We need a carrier that holds the main circuit board and a modem above the two wheel motors, inside a mower's sealed chassis. Datum: ground, drive axle (x = 0, rear positive) and centreline, in mm.

- Chassis: four bosses for 4.2 mm screws, tops at (-68, ±91, 128) and (120, ±91, 82). Screws go in from above.
- Motors: 52 mm in diameter, lying across the mower on the axle at z 126.
- Main board: 150 × 176 and 1.6 thick, underside at z 168, with 2.9 mm screws at x -43 and 95, y -82, 0 and 82. Parts under it hang 1.3 down.
- Modem: same height, screws at (-65, ±41).

Plugs are pushed down into the board with up to 50 N. Their sockets stand along all four edges; at the left and right they lie between x -19 and 70, with their middles 8 mm or more inside the edge. Free room runs from x -100 to 140 and to y ±110. It is dry there, but warm. Quantity: 60,000 a year.

The board must sit flat above the motors, while the four fixing points lie at two levels far below it. A flat tray on legs joins them in one piece. It is injection moulded in glass-filled PP, which stays stiff when warm.

The tray's underside is at z 156, 4 mm above the motors. Its floor is 3 mm thick, and a low rim round the edge stiffens it. The legs are hollow, with 3 mm walls, and reach 28 mm down in front and 74 mm at the rear. Solid legs of that size would sink and cool slowly. The hollow is 11 mm wide at the bottom, so screw and driver pass down inside.

Six bosses hold the board 9 mm above the tray, clear of the parts beneath it, and support it at its corners and halfway along its front and rear edges when plugs are pushed in. Two more carry the modem. The tray has two openings of 70 × 60 mm.

Plugs are pushed in along the left and right edges too, where the bosses support the board only at its corners. Over that span of 138 mm, 50 N would bend a strip of the board 80 mm wide by about 50 × 138³ / (48 × 20,000 × 27.3) = 5 mm, which can crack solder joints and ceramic capacitors. So the tray has a rib under each of these edges, 2 mm thick and 9 mm high, at y ±86 from x -36 to 88. It ends 4 mm or more from the corner bosses, which leaves sound steel between them in the mould.

The board's edge rests on the rib, 5 mm outside the middles of the nearest sockets. The board's designer is asked to keep the outer 4 mm of its underside free of parts and pins along the ribs. The rib stiffens the tray as well: together with the rim and the floor beside the opening, it bends under 50 N by about 50 × 188³ / (48 × 6,000 × 900) = 1.3 mm between the legs. The board follows about 0.8 mm of that between its corners.

The part in build123d (millimetres):

```python
"""Board carrier. A tray over the gearmotors that carries the main board."""

import math
from build123d import *

WALL = 3
DRAFT = 1
PILOT = 3.3
CLEAR = 4.6
BOSS = 8.2
SMALL_PILOT = 2.3
SMALL_BOSS = 6
SIDES = (-1, 1)
ROUND = 99  # a blend that takes all the room its corner has
FLOOR_Z = 112
WELL_Z = 66
TRAY_Z, TRAY_PLAN = 156, [(-82, 106), (134, 106)]
TRAY_FEET = [(x, s * 91, z) for x, z in ((-68, FLOOR_Z + 16), (120, WELL_Z + 16)) for s in SIDES]
MAIN_X = 26
MAIN_Z = 168
MAIN_HOLES = [(x, y) for x in (-69, 69) for y in (-82, 0, 82)]
EDGE_RIB_X, EDGE_RIB_Y, EDGE_RIB_T = 62, 86, 2  # half length, place and thickness of the ribs under the board's left and right edges
MODEM_X, MODEM_SIZE = -65, (26, 70, 13)


def curves(points, blends):
    """The lines and blends of a closed outline, as Bezier poles. A corner is rounded from so far before it to so far after it; 0 leaves it sharp."""
    points, corners, poles = [Vector(p) for p in points], [], []
    for k, (p, blend) in enumerate(zip(points, blends)):
        ways = [points[k - 1] - p, points[(k + 1) % len(points)] - p]
        corners.append([p + way * (0.5 if blend == ROUND else min(blend / way.length, 0.45)) for way in ways])
    for k, (p, blend) in enumerate(zip(points, blends)):
        following = (k + 1) % len(points)
        if blend:
            poles.append([corners[k][0], p, corners[k][1]])
        if not blend == blends[following] == ROUND:
            poles.append([corners[k][1], corners[following][0]])
    return poles


def outline(points, blends):
    return Wire([Edge.make_bezier(*poles) if len(poles) > 2 else Edge.make_line(*poles) for poles in curves(points, blends)])


def inset(points, by):
    """A flat polygon with each side moved inward."""
    points = [Vector(*p) for p in points]
    turn = math.copysign(1, sum(a.cross(b).Z for a, b in zip(points, points[1:] + points[:1])))
    normals = [Vector(0, 0, turn).cross(b - a).normalized() for a, b in zip(points, points[1:] + points[:1])]
    moved = [p + (normals[k - 1] + normals[k]) * (by / (1 + normals[k - 1].dot(normals[k]))) for k, p in enumerate(points)]
    return [(p.X, p.Y) for p in moved]


def both_sides(half):
    """A plan outline from its right half."""
    return [(x, -y) for x, y in reversed(half) if y] + list(half)


def upright(plan, blends, z0, z1, shrink0=0, shrink1=0):
    """A plan outline drawn from z0 to z1, and moved inward so far at each."""
    blends = blends if isinstance(blends, list) else [blends] * len(plan)
    rings = [outline([(x, y, z) for x, y in inset(plan, by)], blends) for z, by in ((z0, shrink0), (z1, shrink1))]
    return Solid.make_loft(rings, ruled=True) if shrink0 != shrink1 else Solid.extrude(Face(rings[0]), (0, 0, z1 - z0))


def lean(height, angle=DRAFT):
    return abs(height) * math.tan(math.radians(angle))


def post(x, y, tip, root, d, angle=DRAFT):
    """An upright round boss, d across at its tip and thicker toward its root."""
    way = Plane((x, y, tip), z_dir=(0, 0, root - tip))
    return Solid.make_cone(d / 2, d / 2 + lean(root - tip, angle), abs(root - tip), way) if angle else Solid.make_cylinder(d / 2, abs(root - tip), way)


def pin(x, y, z0, z1, d):
    return post(x, y, z0, z1, d, 0)


def cored(x, y, mouth, bottom, d):
    """A cored hole, d across at its mouth, with half a degree of draft."""
    return post(x, y, bottom, mouth, d - 2 * lean(mouth - bottom, 0.55), 0.55)


def boss(x, y, tip, root, d=BOSS, pilot=PILOT):
    return post(x, y, tip, root, d) - cored(x, y, tip, root, pilot)


def cup(x, y, seat, rim, d, grow=0):
    """The room for a screw's head and its driver, from the seat toward the rim; grown, it is the wall round that room."""
    return post(x, y, seat - math.copysign(grow, rim - seat), rim, d + 2 * grow)


def rib(a, b, tip, root, t, angle=0.6):
    """An upright rib from a to b in plan, t thick at its tip."""
    side = (Vector(*b) - Vector(*a)).normalized().cross(Vector(0, 0, t / 2))
    plan = [tuple(p)[:2] for p in (Vector(*a) - side, Vector(*b) - side, Vector(*b) + side, Vector(*a) + side)]
    return upright(plan, 0, tip, root, 0, -lean(root - tip, angle))


def modem_screws():
    return [(MODEM_X, s * (MODEM_SIZE[1] / 2 + 6)) for s in SIDES]


top = TRAY_Z + WALL
with BuildPart() as tray:
    add(upright(both_sides(TRAY_PLAN), 12, TRAY_Z, top + 5, 0, lean(8)))
    add(upright(both_sides(TRAY_PLAN), 11, top, top + 6, 2.6, 2.4), mode=Mode.SUBTRACT)
    add([cup(x, y, z + WALL, top, 11, WALL) for x, y, z in TRAY_FEET])
    add([cup(x, y, z + WALL, top + 1, 11) for x, y, z in TRAY_FEET], mode=Mode.SUBTRACT)
    add([pin(x, y, z - 1, z + 4, CLEAR) for x, y, z in TRAY_FEET], mode=Mode.SUBTRACT)
    add([boss(MAIN_X + x, y, MAIN_Z, top - 1, SMALL_BOSS, SMALL_PILOT) for x, y in MAIN_HOLES])
    add([boss(x, y, MAIN_Z, top - 1, SMALL_BOSS, SMALL_PILOT) for x, y in modem_screws()])
    add([rib((MAIN_X - EDGE_RIB_X, s * EDGE_RIB_Y), (MAIN_X + EDGE_RIB_X, s * EDGE_RIB_Y), MAIN_Z, top - 1, EDGE_RIB_T) for s in SIDES])  # they carry the board's edges when plugs are pushed in
    with BuildSketch(Plane.XY.offset(TRAY_Z - 1)):
        with Locations((12, -42), (12, 42)):
            RectangleRounded(70, 60, 10)
    extrude(amount=WALL + 2, mode=Mode.SUBTRACT)

result = tray.part
```
